- Closes the front of a drone's body and carries its camera. It is taken off to reach the plugs behind it.
- Datum: centreline; y forward from the front faces of the two arm blocks; z up from the lower cover's top edge.
- Arm blocks: M2.5 threads at x = ±38, z = 13.0, 27.5 and 42.5.
- The deck above has its underside at z = 46. Its round front edge has a radius of 47.3 and reaches y = 18.
- A deck inside, from z = 2.6 to 4.5, follows the same curve 2.3 mm further in.
- Camera, 18 g: body 31 wide and 29 high with 5 mm corners, centred on z = 29.7. Two ears on its sides, 45 x 6 overall and 1.6 thick, have screws at x = ±19.5, z = 30.7. Their seat is at y = 15.5.
- Sun, rain, -20 to 50 °C.
- 200 a year.

Loads are small, but the cover lives in the sun and comes off for service. ASA stands sunlight, and at 200 a year printing avoids a mould.

I draw it as one wall, 2 mm thick and constant in section from bottom to top but for the camera's window, the thicker strip above it and the bosses, so it prints standing on its lower edge, with support under the strip and the bosses. It follows the deck's 47.3 mm radius and leaves 0.2 mm at the seams above and below. At each side a flange 2.5 mm thick lies flat on the arm block and takes three M2.5 screws from the front, where a driver reaches them.

The camera's ears need a flat seat, but the nose is round: at the ends of the ears its surface has fallen 5.7 mm back. Bosses 7 mm deep bring the seat forward to y = 15.5, with 1.7 mm holes for tapping screws. The window is 0.4 mm larger than the camera's body each way. Above it only 1.4 mm of wall is left, 21 mm long between the corners. At the wall's own 2 mm, as a beam held at both ends, it would see 34 MPa from a thumb's push of 12 N at its middle, about what printed ASA bears. So I thicken this strip inward to 5 mm, which brings the stress down to 5.5 MPa. The thick part is 40 mm wide and 7 mm high, so it reaches round the window's upper corners and the wall beside them holds its ends.

The model, in CadQuery:

```python
"""Nose cover, drawn where it sits on the drone.

Forward is -y. The arm blocks' front faces are at y = -89.0, and the lower cover's top edge is at z = 289.3.
"""

import math
import cadquery as cq

CLEAR = {2: 2.4, 2.5: 2.9, 3: 3.4}
DECK_T = 1.9
BAY_H = 30
TOWER_H = 41.5
BELLY_Z = 260  # underside of each deck
MAIN_Z = BELLY_Z + DECK_T + BAY_H
NOSE_Z = MAIN_Z + DECK_T + TOWER_H
NOSE_Y = -107
COVER_HALF = 35  # nose and tail covers, between their flanges
COVER_WALL, FLANGE_T = 2, 2.5
COVER_GAP = 0.2
SEAM_Z = 289.5  # this cover's lower edge
ROOT_X, ROOT_Y = 47.5, 80  # middle of the face that an open arm butts on
SWEEP = 35  # of each arm, from the x axis
BUTT_W = 22
BLOCK_TOP = 11.5
BLOCK_SIDE, BLOCK_FRONT = BUTT_W / 2 * math.sin(math.radians(SWEEP)), -BUTT_W / 2 * math.cos(math.radians(SWEEP))
COVER_SCREW_X = -9.5
NOSE_SCREWS = (8, -7, -21.5)
FRONT_Y = -ROOT_Y + BLOCK_FRONT
FLANGE_X = ROOT_X - BLOCK_SIDE
CAMERA_Z, CAMERA_W, CAMERA_R, CAMERA_EAR, CAMERA_EAR_W = 320, 31, 5, 19.5, 6
CAMERA_SEAT_Y = NOSE_Y + 2.5
LINTEL_W, LINTEL_T, LINTEL_H = 40, 5, 7  # the wall is thicker over the camera's window, where little of its height is left
NOSE_SAG = FRONT_Y - FLANGE_T - NOSE_Y
NOSE_R = (COVER_HALF**2 + NOSE_SAG**2) / (2 * NOSE_SAG)


def nose_bulge(inset, z, height):
    """The round nose, forward of the arm blocks, from z up."""
    half = math.sqrt((NOSE_R - inset) ** 2 - (NOSE_Y + NOSE_R - FRONT_Y) ** 2)
    return (
        cq.Workplane("XY", origin=(0, 0, z))
        .moveTo(-half, FRONT_Y)
        .threePointArc((0, NOSE_Y + inset), (half, FRONT_Y))
        .close()
        .extrude(height)
    )


FRONT_ARM_Z = NOSE_Z - BLOCK_TOP
NOSE_HOLES = [(s * (ROOT_X + COVER_SCREW_X), FRONT_ARM_Z + z) for z in NOSE_SCREWS for s in (1, -1)]

top = NOSE_Z - COVER_GAP
height = top - SEAM_Z
flange = (
    cq.Workplane("XY", origin=(0, FRONT_Y - FLANGE_T / 2, SEAM_Z))
    .rect(2 * FLANGE_X, FLANGE_T)
    .extrude(height)
)
cover = nose_bulge(0, SEAM_Z, height).union(flange).cut(nose_bulge(COVER_WALL, SEAM_Z, height))

# the window is cut through this below
lintel = (
    nose_bulge(COVER_WALL / 2, top - LINTEL_H, LINTEL_H)
    .cut(nose_bulge(LINTEL_T, top - LINTEL_H, LINTEL_H))
    .intersect(cq.Workplane("XY", origin=(0, NOSE_Y, top)).box(LINTEL_W, 2 * NOSE_R, 4 * LINTEL_H))
)
cover = cover.union(lintel)

camera_seat = cq.Workplane("XZ", origin=(0, CAMERA_SEAT_Y, CAMERA_Z))
ear_slot = (2 * CAMERA_EAR + CAMERA_EAR_W + 0.6, CAMERA_EAR_W + 0.6)
bosses = camera_seat.slot2D(*ear_slot).extrude(-7)  # bosses for the camera's ears
cover = cover.union(bosses)
recess = (
    cq.Workplane("XZ", origin=(0, CAMERA_SEAT_Y, CAMERA_Z))
    .slot2D(*ear_slot)
    .extrude(5)
)
cover = cover.cut(recess)

window = (
    cq.Workplane("XZ", origin=(0, FRONT_Y, CAMERA_Z - 1))
    .rect(CAMERA_W + 0.4, CAMERA_W - 1.6)
    .extrude(30)
    .edges("|Y")
    .fillet(CAMERA_R)
)
camera_holes = (
    cq.Workplane("XZ", origin=(0, FRONT_Y, 0))
    .pushPoints([(s * CAMERA_EAR, CAMERA_Z) for s in (1, -1)])
    .circle(0.85)
    .extrude(30)
)
screw_holes = (
    cq.Workplane("XZ", origin=(0, FRONT_Y, 0))
    .pushPoints(NOSE_HOLES)
    .circle(CLEAR[2.5] / 2)
    .extrude(30)
)

result = cover.cut(window).cut(camera_holes).cut(screw_holes)
```
